Gear on a sewer crawler's wheel axle, linking the front and rear wheels of one side through a row of idlers.

- Datum: the outer face of the bearing beside it. Only that bearing's inner ring, 22.8 mm across, may be touched.
- An axle collar, 21 mm across, stands 11.5 mm from the datum.
- Axle: 17 mm, with a key 5 mm wide and 10 mm long that stands 2 mm proud.
- Mating idler: 35 teeth, module 1.5, 20° pressure angle, centre distance 45.75 mm, teeth from 2.5 to 10.5 mm.
- Pocket round the gear: 44 mm across.
- Torque 13 N m, peak 25, in both directions.
- Runs in grease, sealed from the sewer.
- Quantity: 600 a year.

The centre distance fixes the teeth: 2 × 45.75 / 1.5 − 35 = 26. That makes a 39 mm pitch circle and a 42 mm tip, 1 mm clear of the pocket.

At the peak a tooth carries 25 / 0.0195 = 1,280 N. Over an 8 mm face and module 1.5 it bends at about 310 MPa, too much for a soft steel that reverses all day. So I hob it in 16MnCr5, then case-harden and grind it. The teeth are thinned by 0.08 mm for backlash.

A 22.6 mm hub runs through to 11.4 mm of length, which fills the gap to the collar less 0.1 mm and touches only the bearing's inner ring. The bore is 17.02 mm, to slide on with retaining compound.

The price of that narrow hub is a skin of about 0.3 mm over the keyway's corners, outside the toothed part. It carries little of the torque, since most of the key lies under the teeth, but it may crack in hardening and needs checking on the first lot.

The model, in CadQuery:

```python
"""Axle gear."""

from math import acos, cos, pi, radians, sin, tan
import cadquery as cq

BODY_HALF = 51
POCKET_Y = 41
MODULE = 1.5
AXLE_TEETH = 26
GEAR_FACE = 8
TRAIN_BACKLASH = 0.08
AXLE_D = 17
INNER_BEARING_Y = 29.5
KEYWAY = 5.04
KEYWAY_DEPTH = 2.3
KEYWAY_R = 0.5
GEAR_AT = INNER_BEARING_Y + 10.05


def involute_half_angle(r, module, teeth, backlash):
    pitch_r, pressure = module * teeth / 2, radians(20)
    roll = acos(min(1, pitch_r * cos(pressure) / r))
    return (pi * module / 2 - backlash) / (2 * pitch_r) + tan(pressure) - pressure - tan(roll) + roll


def spur_outline(module, teeth, backlash, z=0):
    """Involute teeth of 20 degrees; the middle of one lies on +x."""
    pitch_r = module * teeth / 2
    tip, root = pitch_r + module, pitch_r - 1.25 * module
    foot, step = max(root, pitch_r * cos(radians(20))), 2 * pi / teeth
    spot = lambda r, angle: (r * cos(angle), r * sin(angle))
    half = lambda r: involute_half_angle(r, module, teeth, backlash)
    wp = cq.Workplane("XY", origin=(0, 0, z)).moveTo(*spot(root, -half(foot)))
    for k in range(teeth):
        a = k * step
        if foot > root:
            wp = wp.lineTo(*spot(foot, a - half(foot)))
        wp = (
            wp.threePointArc(spot(pitch_r, a - half(pitch_r)), spot(tip, a - half(tip)))
            .threePointArc(spot(tip, a), spot(tip, a + half(tip)))
            .threePointArc(spot(pitch_r, a + half(pitch_r)), spot(foot, a + half(foot)))
        )
        if foot > root:
            wp = wp.lineTo(*spot(root, a + half(foot)))
        wp = wp.threePointArc(spot(root, a + step / 2), spot(root, a + step - half(foot)))
    return wp.close()


def keyway(bore_d, length):
    """DIN 6885 hub keyway on +x."""
    return (
        cq.Workplane("XY")
        .box(bore_d / 2 + KEYWAY_DEPTH, KEYWAY, length, centered=(False, True, False))
        .edges("|Z")
        .fillet(KEYWAY_R)
    )


GEAR_HUB, GEAR_LENGTH = POCKET_Y + 1 - GEAR_AT, BODY_HALF - 0.05 - GEAR_AT

hub = (
    cq.Workplane("XZ")
    .lineTo(11.3, 0)
    .lineTo(11.3, GEAR_HUB - 0.6)
    .tangentArcPoint((0.6, 0.6))
    .lineTo(13, GEAR_HUB)
    .lineTo(13, GEAR_HUB + GEAR_FACE)
    .lineTo(11.3 + 0.6, GEAR_HUB + GEAR_FACE)
    .tangentArcPoint((-0.6, 0.6))
    .lineTo(11.3, GEAR_LENGTH)
    .lineTo(0, GEAR_LENGTH)
    .close()
    .revolve(360, (0, 0), (0, 1))
)
bore = cq.Workplane("XY").circle((AXLE_D + 0.02) / 2).extrude(GEAR_LENGTH)

result = (
    spur_outline(MODULE, AXLE_TEETH, TRAIN_BACKLASH, GEAR_HUB)
    .extrude(GEAR_FACE)
    .union(hub)
    .cut(bore)
    .cut(keyway(AXLE_D, GEAR_LENGTH))
)
```
